Under the front of a robot lawn mower, between its steered wheels, a guard has to keep feet and hands away from the cutter while grass passes through. Datum: centreline, ground, and the front face of the cast front axle; depth runs rearward from that face.
- The axle offers M4 threads in this face at x ±49 and ±81, 85 mm up. Its underside is 75 mm up in front and 73.7 at the back.
- A pivot boss of 21 mm stands out of the face at x 0, 94 mm up.
- The wheels sweep everything beyond x ±116. When they point straight ahead, their tyres begin at x ±186.
- Gaps of 25 mm at most; at least 40 mm of ground clearance on level ground.
- Stones, stems and wet grass strike it.
- 30,000 a year.

Grass has to pass and a foot must not, so I use seven upright teeth at a pitch of 32.5 mm. Each is 10 mm wide in front, which leaves gaps of 22.5 mm at most. They end 45 mm above the ground and reach back 30 mm, so a shoe meets a deep edge and not a thin bar. Their lower front corners are cut back at about 45° to slide over tufts.

The comb does not close the sides. When the wheels point straight ahead, 83 mm stay open between each end tooth and the tyre, where 25 are allowed, and a foot or hand can pass there toward the cutter. The comb cannot reach into the wheels' sweep, so I ask the chassis's designer for a guard on each side, with gaps of 25 mm at most. It must start no more than 25 mm from the end tooth and run round the inner side and the back of the sweep to the mower's flank. The sweep has a radius of 82 mm about the steering axis, which is at x ±198 and 55 mm deep, so the guard keeps to 87. It reaches from 45 mm above the ground up to the tub and the flank, but at the axle only to 65, as the axle comes down to 67 there when it rocks. Behind the sweep alone, it would let a hand turn in behind the comb. The chassis has no such guards yet, and the mower must not run without them.

The part is moulded in polypropylene, which bends under a stone and springs back. The teeth are hollow with 2 mm walls, open at the back, so they cool evenly and leave the core easily with 1° of draft.

A 2.5 mm plate joins them and lies flat on the axle, with four 4.5 mm holes for the screws. Its upper edge dips to 81 mm in the middle and passes under the pivot boss, whose lowest point is at 83.5. The teeth stop at 71 mm, below the axle.

Hung on the plate by its front wall alone, a tooth is too weak at the root: that wall is a strip 10 mm wide and at most 2.5 mm thick. Its section modulus is 10 × 2.5² / 6 = 10.4 mm³, so at polypropylene's yield stress of about 30 MPa it gives way under 10.4 × 30 / 26 = 12 N at the tooth's lower end, and a stone can leave it bent for good. So a web as deep as the teeth joins the tops of all seven to the plate, where it is 2.5 mm thick, from 71 to 73.5 mm up. It clears the axle by 1.5 mm. Toward the back it falls by 0.5 mm, and over the hollows it thins to 1.5 mm, so both halves of the mould leave it.

A tooth struck from in front tips back by about 3°, until the web's back edge bears on the axle. Web and plate then carry the load to the screws as one beam. It is weakest in the middle, where the plate is 10 mm high. With a section modulus of about 65 mm³ there, and 98 mm between the screws, it holds 4 × 65 × 30 / 98 = 80 N, which is about 70 N at the tooth's lower end.

A push from behind, as when the mower backs over a stump, finds no such stop. The plate then bends along the screws, 40 mm above the tooth's lower end. One pitch of it, less a hole, yields under (32.5 − 4.5) × 2.5² / 6 × 30 / 40 = 22 N, so such a push can still leave it bent for good.

CAD program (CadQuery, mm):

```python
"""Comb. x counts from the centreline and z from the ground; y runs rearward, and the axle's front face is at y = -51 (CRADLE_Y)."""

import math
import cadquery as cq

WALL = 2.5
THIN_WALL = 2
DRAFT = 1.5
CRADLE_Y = (-51, 42)
COMB_PITCH, COMB_TEETH, COMB_TOOTH, COMB_Z, COMB_DEPTH = 32.5, 7, 10, 45, 30
COMB_SCREWS = [(x, 85) for x in (-81, -49, 49, 81)]


def lean(height, angle=DRAFT):
    """How far a drafted wall moves over that height."""
    return abs(height) * math.tan(math.radians(angle))


def whole(half):
    return [*half, *[(-x, z) for x, z in reversed(half)]]


COMB_FACE = CRADLE_Y[0] - WALL
COMB_WEB = (104, 71, 2)  # half width, underside and corner radius at the plate, whose lower corner it follows
COMB_PLATE = [(104, 71), (104, 92), (30, 92), (20, 81)]


def comb_teeth(d):
    side = [(COMB_FACE + d, 100), (COMB_FACE + d, 59 + d / 3), (COMB_FACE + 13 + d / 3, COMB_Z + d), (0, COMB_Z - 1 + d), (0, 100)]
    low, high = 30 + d, 72 - d / 2
    width, height = COMB_TOOTH - 2 * d, high - low
    growth = 2 * lean(COMB_DEPTH, 1)
    tooth = (
        cq.Workplane("XZ", origin=(0, COMB_FACE - 1, (low + high) / 2))
        .rect(width, height)
        .workplane(offset=-(COMB_DEPTH + d + 1))
        .rect(width + growth, height + growth)
        .loft(ruled=True)
        .intersect(cq.Workplane("YZ").polyline(side).close().extrude(COMB_TOOTH, both=True))
        .val()
    )
    return cq.Workplane("XY").rarray(COMB_PITCH, 1, COMB_TEETH, 1).eachpoint(lambda place: tooth.moved(place))


def web_section(y, fall):
    x, z, r = COMB_WEB
    x, z = x - fall, z - fall
    return (
        cq.Workplane("XZ", origin=(0, y, 0))
        .moveTo(r - x, z)
        .lineTo(x - r, z)
        .tangentArcPoint((r, r))
        .lineTo(x, z + WALL)
        .lineTo(-x, z + WALL)
        .lineTo(-x, z + r)
        .tangentArcPoint((r, -r))
        .close()
        .val()
    )


# The web ties the teeth to the plate; toward the back it falls and narrows by its draft
ends = ((CRADLE_Y[0], 0), (COMB_FACE + COMB_DEPTH, lean(COMB_DEPTH - WALL, 1)))
web = cq.Solid.makeLoft([web_section(y, fall) for y, fall in ends], True)

plate = (
    cq.Workplane("XZ", origin=(0, COMB_FACE, 0))
    .polyline(whole(COMB_PLATE))
    .close()
    .extrude(-WALL)
    .edges("|Y and (not <Z)")
    .fillet(4)
    .edges("|Y and <Z")
    .fillet(2)
)
screws = (
    cq.Workplane("XZ", origin=(0, CRADLE_Y[0], 0))
    .pushPoints(COMB_SCREWS)
    .circle(4.5 / 2)
    .extrude(WALL)
)

result = (
    plate.union(cq.Workplane(obj=web))
    .union(comb_teeth(0))
    .cut(comb_teeth(THIN_WALL))
    .cut(screws)
)
```
